- First gear of a robot drive, on the motor's own shaft.
- Distances outward from the motor's front face.
- Shaft: 2 mm, knurled, ending at 6.5. The motor's nose, 6.2 wide, reaches 1.6.
- Mate: 48 teeth, module 0.5, 20°, profile shift −0.3, 15 mm away, teeth from 2.6 to 5.1. It must turn at a quarter of the speed.
- Housing wall: from 5.6 to 7.6, with a 5.5 mm hole on the shaft's axis. Nothing may stand out beyond it.
- Pressed on by hand tools; its depth on the shaft must come right without a gauge.
- Up to 3 mN m, about 8,000 rpm, dry.
- 4,000 a year.

Depth without a gauge calls for a blind bore. The shaft bottoms against a 1 mm floor, and the teeth then lie from 2.0 to 5.2 mm, covering the mate's 2.5 mm face on both sides.

The shaft is longer than the teeth need. A smooth nose, 4.5 mm wide and 2.3 mm long, closes over its end and turns freely in the wall's 5.5 mm hole. It stops 0.1 mm short of the outer face.

A quarter of the speed needs 12 teeth. Unshifted, so few would be undercut at the root; +0.3 just avoids that and matches the mate's −0.3.

The teeth carry about 3 / 3 = 1 N, which is little for acetal, and acetal runs dry at this speed. Moulding forms teeth, nose and bore together.

The 1.98 mm bore holds the shaft lightly, and the knurl carries the torque. About 1.5 mm of plastic remains between bore and tooth roots.

CAD program (CadQuery, mm):

```python
"""Pinion. Closed at its nose, so that the shaft bottoms in it.

z runs from the nose's closed end toward the motor, whose front face lies at z = 7.5.
"""

from math import acos, cos, degrees, pi, radians, sin, tan
import cadquery as cq


def polar(centre, radius, angle):
    return (centre[0] + radius * cos(radians(angle)), centre[1] + radius * sin(radians(angle)))


DRAFT = 0.6
LEAD_IN = 0.3
MODULE = 0.5
PINION_TEETH = 12
SHIFT = 0.3
BACKLASH = 0.1
PRESSURE_ANGLE = 20
PINION_W, PINION_BORE, PINION_NOSE_D, PINION_NOSE_L, PINION_FLOOR = 3.2, 1.98, 4.5, 2.3, 1


def drafted(diameter, height, root, direction):
    """A round boss or core, with draft from its root."""
    return cq.Solid.makeCone(
        diameter / 2, diameter / 2 - height * tan(radians(DRAFT)), height, cq.Vector(*root), cq.Vector(*direction)
    )


def gear_outline(teeth, shift):
    """Involute teeth, the first on +x."""
    pitch_r = MODULE * teeth / 2
    base_r = pitch_r * cos(radians(PRESSURE_ANGLE))
    tip_r, root_r = pitch_r + MODULE * (1 + shift), pitch_r - MODULE * (1.25 - shift)
    thickness = MODULE * (pi / 2 + 2 * shift * tan(radians(PRESSURE_ANGLE))) - BACKLASH / 2

    def involute(r):
        angle = acos(min(base_r / r, 1))
        return tan(angle) - angle

    def flank(r, middle, way):
        return polar((0, 0), r, middle + way * degrees(thickness / (2 * pitch_r) + involute(pitch_r) - involute(r)))

    round_r = root_r + MODULE / 4  # the round root ends where the mate's tip reaches
    start_r, step = max(base_r, round_r), 360 / teeth
    middle_r = (start_r + tip_r) / 2
    outline = cq.Workplane("XY").moveTo(*flank(round_r, 0, -1))
    for middle in (k * step for k in range(teeth)):
        if round_r < start_r:
            outline = outline.lineTo(*flank(start_r, middle, -1))
        outline = (
            outline.threePointArc(flank(middle_r, middle, -1), flank(tip_r, middle, -1))
            .lineTo(*flank(tip_r, middle, 1))
            .threePointArc(flank(middle_r, middle, 1), flank(start_r, middle, 1))
        )
        if round_r < start_r:
            outline = outline.lineTo(*flank(round_r, middle, 1))
        outline = outline.threePointArc(
            polar((0, 0), root_r, middle + step / 2), flank(round_r, middle + step, -1)
        )
    return outline.close()


length = PINION_NOSE_L + PINION_W
result = (
    gear_outline(PINION_TEETH, SHIFT)
    .extrude(PINION_W)
    .translate((0, 0, PINION_NOSE_L))
    .union(cq.Workplane(obj=drafted(PINION_NOSE_D, PINION_NOSE_L, (0, 0, PINION_NOSE_L), (0, 0, -1))))
    .faces(">Z")
    .workplane(origin=(0, 0, length))
    .cskHole(PINION_BORE, PINION_BORE + 2 * LEAD_IN, 90, length - PINION_FLOOR)
)
```
